The lid of a drone's slide-in battery is also part of the aircraft's back. It closes the cells in and carries the power button's board. One per aircraft, 300 a year.

Datum: the rim of the battery tray z 0, front of the aircraft's battery bay y 0, rearward positive, mm.

- From y 0 to 42 the lid slides between the bay's walls, x ±25.5 at the rim's height and ±25.7 at their top. Behind that it lies over the body's flanks, x ±31, whose tops are at z -0.3. The pack ends at y 141.
- The tray's lap, x ±23.4, stands 3.2 above the rim from y 3 to 110; the lid is glued to it. From y 111.3 back the tray is as wide as the lid, with 1.2 walls, and the lid's edge stands on its rim.
- Cells: 43 wide, to y 137, top at z 1.6. They may swell by 2.6.
- Button board: 26 x 18 x 1, centred at y 32, top face at z 9.2, two 1.7 tapping screws at x ±10 from below.
- Button: 13 across, top at z 14. A flat object lying on the lid must not press it.
- Dry weather, daily handling.

I print it in PA12 powder, since 300 a year of a long shell with skirts, posts and a raised ring don't justify a tool. The wall is 1.2 mm.

The front tongue is 49.6 mm wide, which leaves at least 0.7 a side in the bay, and its nose is bevelled by 1.5 to enter easily. Behind it the lid widens to the flanks' 62. Inner skirts carry on the tongue's sides there, so the glue joint on the tray's lap runs on without a break.

With the pack out of the aircraft, the gap between the inner and outer skirts is open from below. If the inner skirts stopped with the lap at y 110, a hole about 5 wide and 7 high on each side would lead from that gap to the cells, and a loose screw could get in and short them. So the inner skirts run on to y 112.5, and a 1.2 wall from y 111.3 to 112.5 joins each to the outer skirt, from the tray's rim to the roof.

The top is at z 13.6 in front, where the button's board needs the height, and slopes to 5.8 at the tail. Over the end of the cells about 3 mm is left, enough for the swelling.

Two posts, 4 mm across, hold the board. The button comes through a 13.6 mm hole in a ring that stands 0.9 proud, so a flat object rests on the ring, 0.5 above the button. A raised V lies ahead of the ring.

The model, in CadQuery:

```python
"""Top cover. The origin is the aircraft's: the brief's datum lies at y -40, z 71.8."""

import cadquery as cq

PLAY = 0.3  # at each side of a printed piece that slides or drops in
TAIL = 71
WAIST = 31
FLANK_TOP = 71.5
BAY_FRONT = -40
TONGUE_END = 2
PACK_LEAD = 1.5  # the bevel on the tongue's nose
CASE_WALL = 1.2
LID_UNDER, LID_TOP, LID_CROWN, TONGUE_HALF, PACK_END = FLANK_TOP + PLAY, 85.4, 0.8, 24.8, 101
LID_ROWS = [(TONGUE_END + PLAY, 30.6, 29.4, LID_TOP), (24, 30.8, 29.4, LID_TOP - 0.6), (TAIL, WAIST, 29.6, 80.6), (98, WAIST, 29, 78.2), (PACK_END, 29.5, 27.5, 77.6)]  # y, half widths below and above, top
BUTTON_Y = -8
BUTTON_D = 13
RING_D = 18
RING_H = 0.9
CHEVRON = ((8, -36), (19.5, -15), 2, 0.9)  # from, to, width, height
KEY_BOARD_T = 1
KEY_SCREW_X = 10
KEY_Z = 80
TAP_PILOT = 1.3


def block(x, y, z):
    """A box between two values on each axis."""
    (x0, x1), (y0, y1), (z0, z1) = x, y, z
    return cq.Workplane("XY", origin=(x0, y0, z0)).box(x1 - x0, y1 - y0, z1 - z0, centered=False)


def turned(profile, x, y):
    """A profile of (radius, z) turned about an upright axis at x, y."""
    return cq.Workplane("XZ", origin=(x, y, 0)).polyline(profile).close().revolve(360, (0, 0, 0), (0, 1, 0))


def inset(points, by):
    """An anticlockwise outline with each side moved inward."""
    moved = []
    for a, b, c in zip(points[-1:] + points[:-1], points, points[1:] + points[:1]):
        u = (cq.Vector(*b) - cq.Vector(*a)).normalized()
        v = (cq.Vector(*c) - cq.Vector(*b)).normalized()
        shift = by / (1 + u.dot(v))
        moved.append((b[0] - (u.y + v.y) * shift, b[1] + (u.x + v.x) * shift))
    return moved


def both(half):
    """A whole outline from its right half."""
    return half + [(-x, y) for x, y in reversed(half) if x]


def is_flat(face):
    """Whether the corners of a facet lie in one plane."""
    a, b, c, *rest = [vertex.Center() for vertex in face.Vertices()]
    normal = (b - a).cross(c - a).normalized()
    return all(abs((p - a).dot(normal)) < 1e-6 for p in rest)


def ringed(rows):
    """Through outlines of (x, z), each at its y. Facets are flat where their corners allow, and ruled elsewhere."""
    wires = [cq.Wire.makePolygon([cq.Vector(x, y, z) for x, z in points], close=True) for y, points in rows]
    loft = cq.Solid.makeLoft(wires, True)
    faces = [
        cq.Face.makeFromWires(face.outerWire()) if face.geomType() != "PLANE" and is_flat(face) else face
        for face in loft.Faces()
    ]
    return cq.Solid.makeSolid(cq.Shell.makeShell(faces))


def lid_section(below, above, top, wall=0):
    """Across the battery's top cover: upright skirts, bevelled edges and a low crown."""
    under = LID_UNDER - wall
    return inset(both([(below, under - wall), (above, top - LID_CROWN - 1.4), (above - 1.6, top - LID_CROWN), (8, top)]), wall)


def lid_skin(wall=0):
    rows = [(y + wall * ((k == 0) - (k == len(LID_ROWS) - 1)), lid_section(*row, wall)) for k, (y, *row) in enumerate(LID_ROWS)]
    tongue = lid_section(TONGUE_HALF, TONGUE_HALF, LID_TOP, wall)
    nose = lid_section(TONGUE_HALF - PACK_LEAD, TONGUE_HALF - PACK_LEAD, LID_TOP, wall)
    front = ringed([
        (BAY_FRONT + PLAY + wall, nose),
        (BAY_FRONT + PLAY + PACK_LEAD + wall, tongue),
        (TONGUE_END + PLAY + wall, tongue),
    ])
    return cq.Workplane(obj=ringed(rows)).union(cq.Workplane(obj=front))


(x0, y0), (x1, y1), width, height = CHEVRON

posts = (
    cq.Workplane("XY", origin=(0, 0, KEY_Z + KEY_BOARD_T))
    .pushPoints([(KEY_SCREW_X, BUTTON_Y), (-KEY_SCREW_X, BUTTON_Y)])
    .circle(2)
    .extrude(LID_TOP - KEY_Z - KEY_BOARD_T)
)
inner_skirt = block((TONGUE_HALF - CASE_WALL, TONGUE_HALF), (TONGUE_END + 1, TAIL + PLAY + CASE_WALL), (0, LID_TOP))
web = block((TONGUE_HALF, WAIST), (TAIL + PLAY, TAIL + PLAY + CASE_WALL), (0, LID_TOP))  # joins it to the outer skirt, and shuts the gap off from the cells
skirt = inner_skirt.union(web)
room = lid_skin(CASE_WALL).cut(posts).cut(skirt).cut(skirt.mirror("YZ"))

ring = turned(
    [
        (RING_D / 2 - 2, LID_TOP - 0.8),
        (RING_D / 2, LID_TOP - 0.8),
        (RING_D / 2, LID_TOP + 0.3),
        (RING_D / 2 - 0.5, LID_TOP + RING_H),
        (RING_D / 2 - 1.5, LID_TOP + RING_H),
        (RING_D / 2 - 2, LID_TOP + 0.3),
    ],
    0,
    BUTTON_Y,
)

# the V-shaped relief
run = cq.Vector(x1 - x0, y1 - y0, -0.55)
arm = (
    cq.Workplane(cq.Plane(origin=(x0, y0, LID_TOP + height - width / 2), xDir=run, normal=cq.Vector(0, 0, 1).cross(run)))
    .polyline([
        (-0.8, 0),
        (-0.8, width / 4),
        (0, width / 2),
        (run.Length, width / 2),
        (run.Length + 0.8, width / 4),
        (run.Length + 0.8, 0),
    ])
    .close()
    .revolve(360, (0, 0, 0), (1, 0, 0))
)

button_hole = cq.Workplane("XY", origin=(0, BUTTON_Y, KEY_Z)).circle(BUTTON_D / 2 + PLAY).extrude(LID_TOP + 2 - KEY_Z)

# a screw's pilot hole, with a lead-in at its start
start = KEY_Z + KEY_BOARD_T
pilot = turned(
    [(0, start), (TAP_PILOT / 2 + 0.2, start), (TAP_PILOT / 2, start + 0.2), (TAP_PILOT / 2, start + 3.5), (0, start + 3.5)],
    KEY_SCREW_X,
    BUTTON_Y,
)

result = (
    lid_skin()
    .union(ring)
    .union(arm)
    .union(arm.mirror("YZ"))
    .cut(room)
    .cut(button_hole)
    .cut(pilot)
    .cut(pilot.mirror("YZ"))
)
```
